Customers bolt their tooling to this plate, the top of a linear axis carriage. It carries 385 kg, centred 200 mm up, at 10 m/s². Datum: the plate's centre on its underside, x along the travel.

Tooling: M10 T-nuts (DIN 508, 12 mm slots) in rows along x at y ±36 and ±112.5; 12 mm centring rings, 3 deep, at (±40, 0), (±100, 0), (0, ±20), (0, ±80).

Carriage body below, 344 × 216: M8 threads at x ±17, ±51, ±85, ±119, y ±92; 8 mm dowels standing out 10 mm at (±133, −94). Its grease grooves, open at the top, start at (±162, 0) and also pass (±70, 60), (−65, −60), (70, −60) and (0, 20). Crews grease from either end through M8 × 1 nipples, or from above.

The next carriage's centre comes as close as 389. The frame is 280 wide. We need 400 a year.

The T-slots run the whole length, so I extrude the plate in 6063-T6 with the slots in it, saw it, and mill only the faces, the ends and the holes. It is 375 × 278 × 28. At the closest approach 14 mm remains between two plates, enough for their end nipples.

The slots are 12 wide at the mouth with an 8 mm lip, and 16 deep, which leaves 12 mm of solid plate under them.

Sixteen M8 screws tie the plate to the body. Their counterbores are 12 deep: 8 for the head and room for a 3 mm cap, so the top stays flat and dust can't pack the sockets. One dowel hole is round, the other a slot.

For grease, a bore from each end reaches 29 mm in and meets a hole down to the body's groove at x ±162. Five threaded ports give access from above. The one at (0, 20) starts in the floor of a centring hole.

The part in build123d (millimetres):

```python
"""Carriage plate."""

import math
from build123d import *

PITCH = {4: 0.7, 6: 1.0, 8: 1.25, 10: 1.5}
TAP_DRILL = {4: 3.3, 6: 5.0, 8: 6.8, 10: 8.5}
CLEARANCE = {4: 4.5, 8: 9.0, 10: 11.0}
RUN_OUT = 2.4  # pitches drilled below a thread
COUNTERBORE_D = 15
CAPPED_SINK = 12
DOWEL_D = 8
DOWEL_SEAT_D = 7.98
DOWEL_DEPTH = 10.5
DOWEL_SLOT_L = 11
LEAD_IN = 0.5
RAIL_Y = 92
PLATE_L = 375
PLATE_W = 278
PLATE_T = 28
PLATE_SLOT_YS, PLATE_SLOT = (112.5, 36), (12, 8, 20, 16)  # mouth, lip, width, depth, for DIN 508 nuts 12 x M10
PLATE_PITCH = 34
PLATE_BOLTS = [(side * PLATE_PITCH * (i - 3.5), side * RAIL_Y) for side in (1, -1) for i in range(8)]
CENTRING_D, CENTRING_DEPTH = 12, 3  # H7, for centring rings
CENTRING_HOLES = [(-100, 0), (-40, 0), (40, 0), (100, 0), (0, 80), (0, 20), (0, -20), (0, -80)]
LUBE_PORTS, TOP_NIPPLE = [(70, 60), (-70, 60), (-65, -60), (70, -60)], (0, 20)
PORT_DEPTH, NIPPLE_Z = 11, 10
NIPPLE_PITCH, NIPPLE_BORE_L = 1, 29  # DIN 3405: M8 x 1
LUBE_D = 4
LUBE_FEED_X = 162
PLATE_DOWELS = [(133, -94), (-133, -94)]
HANGING = (Align.CENTER, Align.CENTER, Align.MAX)


def flipped(points):
    return [(-p[0], *p[1:]) for p in reversed(points)]


def symmetric(half):
    return half + flipped(half)


def outline(points):
    """A face through points (u, v) or (u, v, corner radius)."""
    with BuildSketch() as sketch:
        with BuildLine():
            Polyline(*[p[:2] for p in points], close=True)
        make_face()
        for radius in sorted({p[2] for p in points if len(p) > 2}):
            spots = [p[:2] for p in points if p[2:] == (radius,)]
            fillet([v for v in sketch.vertices() if any(math.dist((v.X, v.Y), s) < 1e-6 for s in spots)], radius)
    face = sketch.face()
    return face if face.normal_at().Z > 0 else -face


def t_slot(mouth, lip, width, depth, radius=0.5):
    """A T-slot as (across, inward, radius), from one edge of its mouth to the other."""
    side = [(width / 2, depth), (width / 2, lip), (mouth / 2, lip), (mouth / 2, 0)]
    return [(*p, min(radius, (width - mouth) / 5)) for p in flipped(side) + side]


def along_x(face, start, end, mode=Mode.ADD):
    extrude(Plane.YZ.offset(start) * face, end - start, dir=(1, 0, 0), mode=mode)


def on_x(x, way, points):
    return [Plane((x, y, z), z_dir=(way, 0, 0)).location for y, z in points]


def on_z(z, way, points):
    return [Plane((x, y, z), x_dir=(1, 0, 0), z_dir=(0, 0, way)).location for x, y in points]


def holes(places, diameter, depth, lead_in=0):
    with Locations(*places):
        Cylinder(diameter / 2, depth, align=HANGING, mode=Mode.SUBTRACT)
        if lead_in:
            Cone(diameter / 2, diameter / 2 + lead_in, lead_in, align=HANGING, mode=Mode.SUBTRACT)


def tapped(places, size, depth):
    holes(places, size, depth)
    holes(places, TAP_DRILL[size], depth + RUN_OUT * PITCH[size])


def counterbored(places, sink, depth):
    holes(places, COUNTERBORE_D, sink)
    holes(places, CLEARANCE[8], depth)


def dowel_holes(places, diameter=DOWEL_SEAT_D, depth=DOWEL_DEPTH):
    holes(places, diameter, depth, LEAD_IN)
    holes(places, DOWEL_D - 0.2, depth + 1)


def dowel_hole_and_slot(places):
    """The loose side of a pair of dowels: a round hole, and a slot that points at it."""
    hole, slot = places
    dowel_holes([hole], DOWEL_D)
    with BuildSketch(Plane(slot.position, slot.position - hole.position, slot.z_axis.direction)) as mouth:
        SlotOverall(DOWEL_SLOT_L, DOWEL_D)
    extrude(mouth.sketch, -DOWEL_DEPTH, mode=Mode.SUBTRACT)


LUBE_FEEDS = [(-LUBE_FEED_X, 0), (LUBE_FEED_X, 0)]


def plate_section(stock=0):
    """The extrusion; stock is what both faces carry before they are milled."""
    mouth, lip, width, depth = PLATE_SLOT
    slot = t_slot(mouth, lip + stock, width, depth + stock)
    half = [(PLATE_W / 2, -stock), (PLATE_W / 2, PLATE_T + stock)]
    half += [(y - a, PLATE_T + stock - d, r)[:3 if d else 2] for y in PLATE_SLOT_YS for a, d, r in slot]
    return outline(symmetric(half))


with BuildPart() as plate:
    along_x(plate_section(), -PLATE_L / 2, PLATE_L / 2)
    counterbored(on_z(PLATE_T, 1, PLATE_BOLTS), CAPPED_SINK, PLATE_T)
    holes(on_z(PLATE_T, 1, CENTRING_HOLES), CENTRING_D, CENTRING_DEPTH, LEAD_IN)
    tapped(on_z(PLATE_T, 1, LUBE_PORTS), 8, PORT_DEPTH)
    tapped(on_z(PLATE_T, 1, [TOP_NIPPLE]), 6, PORT_DEPTH)
    holes(on_z(PLATE_T, 1, LUBE_PORTS + [TOP_NIPPLE]), LUBE_D, PLATE_T)
    for way in (1, -1):
        end = on_x(way * PLATE_L / 2, way, [(0, NIPPLE_Z)])
        holes(end, 8, PORT_DEPTH)
        holes(end, 8 - NIPPLE_PITCH, NIPPLE_BORE_L)
    holes(on_z(0, -1, LUBE_FEEDS), LUBE_D, NIPPLE_Z)
    dowel_hole_and_slot(on_z(0, -1, PLATE_DOWELS))

result = plate.part
```
